We need the pane through which the user reads the set volume on a hand-held pipette. Behind it turn three drums, 20.4 mm across. The top drum has ticks 0.5 mm wide and 3.2 mm apart, one for every 5 µL, and the user needs a fixed mark to read them against.

The handle's flat side lies 12.5 mm from the drums' axis. It has an opening 7.5 mm wide and 23 mm high. Round this is a rebate 8.7 mm wide, 23 mm high and 1.5 mm deep, whose outer 0.3 mm is bevelled. The ticks show in the top 2 mm of the opening.

Nothing presses on the pane in use. It is wiped with 70% ethanol and used in cold rooms at 4 °C. We build 50,000 pipettes a year, with one pane each.

The pane has to close the opening, stay clear and carry the reading mark. I mould it in polycarbonate and glue it in. A snap or clamp would leave it under lasting stress, and ethanol can craze stressed clear plastic.

It measures 8.6 x 22.9 mm, which leaves 0.05 mm a side in the rebate. At 1.2 mm thick, its face is level with the foot of the bevel and 0.3 mm below the handle's flat, so a bench top doesn't rub it.

The mark is a groove 0.3 mm wide, 0.2 mm deep and 3 mm long. It is narrower than a tick, so the tick shows on both sides when the two line up. It starts 0.5 mm below the top of the opening and overlaps the ticks by 1.5 mm. I put it on the inner face, 0.9 mm from the drum. On the outer face it would be 2 mm away, and a tilted view would shift the reading more.

The model, in FreeCAD:

```python
"""Window, drawn lying flat. The origin is the middle of its inner face, 11 mm from the drums' axis; +Z points out of the handle and +Y up."""

import FreeCAD as App
import Part
from FreeCAD import Vector

CLOSE = 0.05
WINDOW_W = 7.5
WINDOW_H = 23
PANE_W, PANE_T, INDEX_L = WINDOW_W + 1.2, 1.2, 3

width, height = PANE_W - 2 * CLOSE, WINDOW_H - 2 * CLOSE
pane = Part.makeBox(width, height, PANE_T, Vector(-width / 2, -height / 2, 0))

# index line on the inner face, over the top drum's ticks
index = Part.makeBox(0.3, INDEX_L, 0.2, Vector(-0.15, WINDOW_H / 2 - INDEX_L - 0.5, 0))

result = pane.cut(index)
Part.show(result)
```
